Two folding blades swing between a propeller's hub and this part, which closes the hub from above and holds the upper ends of the blade pins. Datum: the rotor's axis.

- Middle: a hole for a 10 mm balancing mandrel, as the motor's shaft ends in the hub below, and four M4 screws on a 23 mm circle, at 45° to the line of the blades. The screws clamp the whole stack.
- Blade pins on that line, 38 mm either side of the axis. Each ends in an 8 mm neck, 2.8 mm long with a 0.3 mm chamfer, and has an M5 screw in its top.
- A plastic washer 28 mm across lies between each blade and this part.
- Each blade pulls outward with 4.6 kN at 4,100 rpm. The hub below takes half.
- The rotor must run in balance.
- Outdoors.
- 360 a year.

Half of each blade's pull, 2.3 kN, runs straight through this plate to the opposite blade. The narrowest section is beside the middle hole: 20 mm of metal, 3 mm thick, at 38 MPa. The pin's neck stops 0.2 mm short of the top and has a 0.3 mm chamfer, so it bears on 8 x 2.5 mm at 115 MPa. The load returns with every flight, so I choose 7075, which leaves a wide margin on both.

The shape is flat and has no bends, so it is cut by laser. It is 30 mm wide with round ends, which covers the 28 mm washers fully.

Balance depends on both pins standing equally far from the axis. A laser-cut hole is too loose for that, so the middle hole and the two 8 mm seats are reamed together in one jig. The four screw holes have clearance, as they only clamp.

Bare 7075 pits outdoors, above all where it touches the stainless pins and screws. So the plate is anodised, about 10 µm thick, and sealed, after reaming. That narrows the middle hole and the seats by about 0.01 mm, so they are reamed that much larger, to 10.01 and 8.01 mm, and the mandrel still enters. The program draws them as finished, at 10 and 8 mm. Anodising costs 7075 some fatigue strength, which it can spare at 38 MPa.

CAD program (CadQuery, mm):

```python
"""Hub plate."""

import cadquery as cq
from math import cos, radians, sin

CLEAR = {2.5: 2.9, 3: 3.4, 4: 4.5, 5: 5.5, 6: 6.6}
PILOT_D = 10  # as anodised; reamed to 10.01
HUB_PCD = 23
PIVOT_X = 38
HUB_W = 30
HUB_PLATE_T = 3
PIVOT_NECK_D = 8  # as anodised; reamed to 8.01


def polar(radius, angle):
    return radius * cos(radians(angle)), radius * sin(radians(angle))


HUB_SCREWS = [polar(HUB_PCD / 2, a) for a in (45, 135, 225, 315)]
PIVOTS = [(-PIVOT_X, 0), (PIVOT_X, 0)]

plate = (
    cq.Workplane("XY")
    .slot2D(2 * PIVOT_X + HUB_W, HUB_W)
    .extrude(HUB_PLATE_T)
    .cut(cq.Workplane("XY").circle(PILOT_D / 2).extrude(HUB_PLATE_T))
    .cut(cq.Workplane("XY").pushPoints(HUB_SCREWS).circle(CLEAR[4] / 2).extrude(HUB_PLATE_T))
    .cut(cq.Workplane("XY").pushPoints(PIVOTS).circle(PIVOT_NECK_D / 2).extrude(HUB_PLATE_T))
)

result = plate
```
